Design the punch that cuts 6.35 mm holes in mild steel up to 6.35 mm thick with 44 kN, pushed on its end by a hard plate that stops 123.8 mm above the die face; the punch must enter the die by about 1 mm. It slides in an 11.11 mm bore of a guide that rests on the sheet, and a 2 mm wire crosses that bore 54.8 mm above the guide's lower face, 5.4 mm off the axis: the wire must stop the punch with its tip 6.8 mm inside the guide, and let it move 19 mm down. A spring pulls it back out through an 8 mm high head, flush with the struck end, and a snap ring of 1 mm wire, 4.5 mm below that end, which a recess in the head keeps in its groove. The pull reaches 3.9 kN with a new punch in the thickest sheet, and 5.2 kN at the full 19 mm; the plate can be set 4.7 mm lower after regrinding, and 1,000 punches a year are needed.

Plate height and die entry set the length at 124.8 mm. The punch is turned from O1 drill rod, hardened to about 60 HRC and ground; its struck end is drawn back softer so that it does not chip.

The point is 13 mm long: 7.35 mm to pass the sheet and enter the die, 4.7 mm for regrinding, and a little spare. It narrows by 0.03 mm per side toward the shank, which eases stripping. At its thinnest, 6.29 mm, it carries 1,420 N/mm². A 13 mm radius blends it into the 11.08 mm shank without a sharp step.

The flat for the wire lies 4.3 mm from the axis and runs from 47 to 72 mm above the tip. Its lower end is the stop, and it allows 23 mm of travel. The ring sits in a round-bottomed groove 0.5 mm deep.

The model, in build123d:

```python
"""Punch."""

from math import sqrt
from build123d import *

DIE_HEIGHT = 88.9
SHUT_HEIGHT = 212.7
BREAK = 0.5
POINT_D = 6.35
GUIDE_BORE = 11.11  # for a 7/16 in punch shank
DIE_ENTRY = 1  # of the point at the shut height
PUNCH_LENGTH, SHANK_D = SHUT_HEIGHT - DIE_HEIGHT + DIE_ENTRY, GUIDE_BORE - 0.03
POINT_LENGTH, POINT_TAPER, BLEND_R = 13, 0.03, 13  # the point narrows backward, to strip easily
BLEND = sqrt(BLEND_R**2 - (BLEND_R - (SHANK_D - POINT_D) / 2 - POINT_TAPER) ** 2)
POINT_BACK = 6.8
HEAD_HEIGHT = 8
HEAD_RING_WIRE, HEAD_RING_DEPTH = 1, 4.5  # the punch's end lies flush in the head: the ram's hard plate drives both, and the ring only strips
HEAD_RING_Z = PUNCH_LENGTH - HEAD_RING_DEPTH
STRIPPER_FREE = 64
STRIPPER_PRELOAD = 0.2
STRIPPER_FITTED = STRIPPER_FREE - STRIPPER_PRELOAD
COLLAR_HEIGHT = 10
COLLAR_TOP = POINT_BACK + PUNCH_LENGTH - HEAD_HEIGHT - STRIPPER_FITTED
COLLAR_Z = COLLAR_TOP - COLLAR_HEIGHT
GROOVE_Z = COLLAR_Z + COLLAR_HEIGHT / 2
CLIP_WIRE = 2
CLIP_Y = 5.4
PUNCH_FLAT, PUNCH_FLAT_LENGTH = CLIP_Y - CLIP_WIRE / 2 - 0.1, 25  # longer than the spring's travel: the wire never takes the ram's force
PUNCH_FLAT_Z = GROOVE_Z - POINT_BACK - CLIP_WIRE / 2

with BuildPart() as punch:
    with BuildSketch(Plane.XZ):
        with BuildLine():
            point = Polyline((0, PUNCH_LENGTH), (0, 0), (POINT_D / 2, 0), (POINT_D / 2 - POINT_TAPER, POINT_LENGTH))
            blend = RadiusArc(point @ 1, (SHANK_D / 2, POINT_LENGTH + BLEND), BLEND_R)
            Polyline(blend @ 1, (SHANK_D / 2, PUNCH_LENGTH - BREAK), (SHANK_D / 2 - BREAK, PUNCH_LENGTH), point @ 0)
        make_face()
        with Locations((SHANK_D / 2, HEAD_RING_Z)):
            Circle(HEAD_RING_WIRE / 2, mode=Mode.SUBTRACT)
    revolve(axis=Axis.Z)
    with BuildSketch(Plane.YZ), Locations((PUNCH_FLAT, PUNCH_FLAT_Z)):  # the wire across the guide's bore rides here
        RectangleRounded(SHANK_D, PUNCH_FLAT_LENGTH, CLIP_WIRE / 2, align=(Align.MIN, Align.MIN))
    extrude(amount=SHANK_D, both=True, mode=Mode.SUBTRACT)

result = punch.part
```
